At the rear, a robot's ABS cover rests on a frame beam through one support on each side. Design one shape that works on both.

Origin: top of the beam, midway between two 8 mm holes, 18 mm apart along y, that take M5 screws from below. x is outward. The cover's inner face stands at x = 13.4 here and leans inward by 1.1 degrees. A window flange 1.5 mm thick covers that face up to 44 mm; above it the cover is bare as far as the deck, 118 mm up. The flange has 3 mm holes at y = ±9, 40.5 mm up, by which the window is to be held in place.

A sensor stands 30 mm ahead of the origin, and a frame rib ends at x = −19. Expect 20 N of weight and 50 N from people leaning. 100 a year.

The window covers the lower wall, so the only bare ABS to bond to begins 44 mm above the beam. That makes this a tall block: 81 mm high, with its top 36.5 mm glued to the cover. Over its 32 mm length that gives 1168 mm² of bond, and 50 N of push is only 0.04 MPa.

Below the bond the outer face is set back 1.5 mm to leave room for the window's flange. Two 2.8 mm pegs stand out from it and enter the flange's holes.

The foot is 19.5 mm deep, and 14 mm high at its inner edge, with two 6 mm holes for M5 inserts. From there the inner side slopes outward, to 6.5 mm of thickness at the step and 4 mm at the top, so material follows the bending. At 32 mm long the block clears the sensor by 14 mm.

It is symmetrical about its middle, so a half turn makes the other side's part. I print it in PA12 from powder; the step, lean and pegs then cost nothing extra.

The part in FreeCAD (millimetres):

```python
"""Rear shell block."""

import math
import FreeCAD as App
import Part
from FreeCAD import Vector

SHELL_X = 335
WALL = 3
DRAFT = 1.1  # the walls lean in so that the shell leaves its tool
SLOT_Z0, SLOT_Z1 = 161, 190
SLOT_Z = (SLOT_Z0 + SLOT_Z1) / 2
PANE_FLANGE_T = 1.5
SIDE_PANE_LAP = 8
PEG_D = 2.8
PEG_OUT = 4.5
BLOCK_SCREW_X, BLOCK_DEPTH, BLOCK_FOOT, BLOCK_BACK = 319, 21, 14, 4  # blocks that carry the shell
REAR_BLOCK_LENGTH = 32
REAR_BLOCK_PITCH = 18
REAR_BLOCK_TOP = 235
BEAM_T = 6
REAR_BEAM_Z = 148


def tan(degrees):
    return math.tan(math.radians(degrees))


def shell_block(foot_z, length, pitch, face, peg_z):
    """A block on a beam, x outward from its screws. face: (depth inside the wall, height over the floor) up its bonded side and over its top."""
    def spot(depth, z):
        return (SHELL_X - WALL + (SLOT_Z - z) * tan(DRAFT) - BLOCK_SCREW_X - depth, z - foot_z)

    back, (peg_x, peg_height) = spot(BLOCK_DEPTH, foot_z)[0], spot(PANE_FLANGE_T, peg_z)
    profile = [(back, 0), *[spot(*p) for p in face], (back, BLOCK_FOOT)]
    points = [Vector(x, -length / 2, z) for x, z in profile]
    block = Part.Face(Part.makePolygon(points + points[:1])).extrude(Vector(0, length, 0))

    peg_reach = PANE_FLANGE_T - 0.2
    pegs = [
        Part.makeCylinder(PEG_D / 2, 2 * peg_reach, Vector(peg_x - peg_reach, way * pitch / 2, peg_height), Vector(1, 0, 0))
        for way in (1, -1)
    ]
    holes = [Part.makeCylinder(3, 12, Vector(0, way * pitch / 2, 0)) for way in (1, -1)]
    return block.multiFuse(pegs).cut(holes).removeSplitter()


foot, step = REAR_BEAM_Z + BEAM_T, SLOT_Z1 + SIDE_PANE_LAP + 0.5
face = [(PANE_FLANGE_T, foot), (PANE_FLANGE_T, step), (0, step), (0, REAR_BLOCK_TOP), (BLOCK_BACK, REAR_BLOCK_TOP), (2 * BLOCK_BACK, step)]

result = shell_block(foot, REAR_BLOCK_LENGTH, REAR_BLOCK_PITCH, face, SLOT_Z1 + PEG_OUT)
Part.show(result)
```
